Two motor cables, 7 and 5 mm thick, rise through the 64 mm bore of a steering gear that swings ±100°. Something in that bore has to turn with the gear, hold both cables so that their twist stays above it and never reaches the motor's plugs, and keep dirt from falling through. Seen from the bore's axis, the cables pass at x 12, with y 5 for the thick one and y -6 for the thin one. They already have connectors on when they are fitted, so they can't be threaded. The bore is plain and dry for more than 10 mm of depth, and 120 pieces are needed a year.

A soft disc pressed into the bore does all three jobs without a screw. It is laser-cut from 10 mm NBR sheet, so it needs no mould.

The disc is 64.8 mm across for a 64 mm bore. Pressing it in shortens its rim by π × 0.8 = 2.5 mm. Two slits, each 1 mm wide, take up most of that and close, and the rest squeezes the rubber onto the gear and the cables.

The slits run from the cable holes to the rim. Each cable is laid in from the side with its connector on, before the disc goes into the bore.

The holes are cut to the cables' own 7 and 5 mm, so the squeeze becomes grip. Between them 5 mm of rubber remains, enough to keep the cables apart while they twist above.

The model, in CadQuery:

```python
"""Cable plug. Slit rubber that turns with the disk gear, closes its bore and takes the twist off the motor's plugs."""

import cadquery as cq

TRACTION_LEADS = ((5, 7), (-6, 5))
LEAD_X = 12
PLUG_T = 10
GEAR_BORE_R = 32

plug = cq.Workplane("XY").circle(GEAR_BORE_R + 0.4).extrude(PLUG_T)
for y, d in TRACTION_LEADS:
    hole = cq.Workplane("XY").center(LEAD_X, y).circle(d / 2).extrude(PLUG_T)
    slit = cq.Workplane("XY").center((LEAD_X + 40) / 2, y).rect(40 - LEAD_X, 1).extrude(PLUG_T)
    plug = plug.cut(hole).cut(slit)

result = plug
```
